This board carries the mirror on a coffee table's left drawer, and is what the user pulls, with up to 40 N. No handle may show; fingers come from above, behind the board, and need 16 mm of room.

Positions are from the table's centre line (left negative) and the floor.
- Mirror: 503 x 160 x 4 on 2 mm tape, centred at -253, lower edge at 42. Its edges need shelter from knocks.
- Beside it: the table's end at -507 and the other drawer's front at +1.
- Behind it: a shelf edge 3 behind the board's back face, upper face at 203.
- Drawer box: 18 mm wall with 8 mm holes at -417.25 and -97.25, heights 108 and 156, for 4 x 35 screws.

From the box to the front edge of the table's end there is 30, mirror included. Yearly need: 600.

A grip without a handle has to be cut into the board, so thickness matters most. In 22 mm MDF a recess 16 deep leaves a lip of 6. With the 3 mm gap to the shelf, fingers have 19. The recess is 160 long and 20 high, open at the top edge. At 40 N its lip sees 40 x 20 / (160 x 6²/6) = 0.8 MPa, which is little for MDF.

Board, tape and mirror add up to 28, so the glass stays 2 inside the table's end.

The board is 504 x 162. It stands 0.5 beyond the mirror at the sides and 1 above and below, and so meets its neighbours before the glass does. That leaves 2 mm gaps on both sides.

Four pilots, 2.8 x 18, match the box and leave 4 of board under the mirror. Router-cut, with round corners of 8 in the recess; lacquered black.

CAD program (OpenSCAD, mm):

```openscad
// Left drawer front.
//
// The origin is the middle of the back face, 253 left of the table's centre line and 122 above the floor.
// x runs to the table's left, y up and z to the rear, so the mirror's side is at z = -22.

$fn = 96;

LENGTH = 1100;
OVERHANG = 25;
END_T = 18;
BOARD = 15;
SHELF_Z = 203;  // upper face of the shelf, level with the top edge of the front
FRONT_H = 162;
GAP = 2;
FRONT_T = 22;
// finger recess in the back of the front
GRIP_L = 160;
GRIP_H = 20;
GRIP_DEPTH = 16;
GRIP_R = 8;
BOX_Z = 124;
INNER_T = 18;
FRONT_SCREW_L = 35;
FRONT_PILOT = 2.8;
FRONT_SCREW_X = 160;
FRONT_SCREW_ZS = [-16, 32];
INNER_L = LENGTH - 2 * (OVERHANG + END_T);
FRONT_W = (INNER_L - 3 * GAP) / 2;
FRONT_Z = SHELF_Z - FRONT_H / 2;
BOX_X = (INNER_L + BOARD) / 4;
eps = 0.01;

// the drawer box sits off the middle of its front
screw_x = BOX_X - (FRONT_W + GAP) / 2;
screw_y = BOX_Z - FRONT_Z;
screws = [
    for (dx = [-FRONT_SCREW_X, FRONT_SCREW_X], dz = FRONT_SCREW_ZS)
        [screw_x + dx, screw_y + dz]
];

module grip() {
    translate([0, FRONT_H / 2, -GRIP_DEPTH])
        linear_extrude(GRIP_DEPTH + eps)
            offset(r = GRIP_R)
                offset(delta = -GRIP_R)
                    square([GRIP_L, 2 * GRIP_H], center = true);
}

module pilots() {
    depth = FRONT_SCREW_L - INNER_T + 1;
    for (p = screws)
        translate([p[0], p[1], -depth])
            cylinder(d = FRONT_PILOT, h = depth + eps);
}

module front() {
    difference() {
        translate([-FRONT_W / 2, -FRONT_H / 2, -FRONT_T])
            cube([FRONT_W, FRONT_H, FRONT_T]);
        grip();
        pilots();
    }
}

front();
```
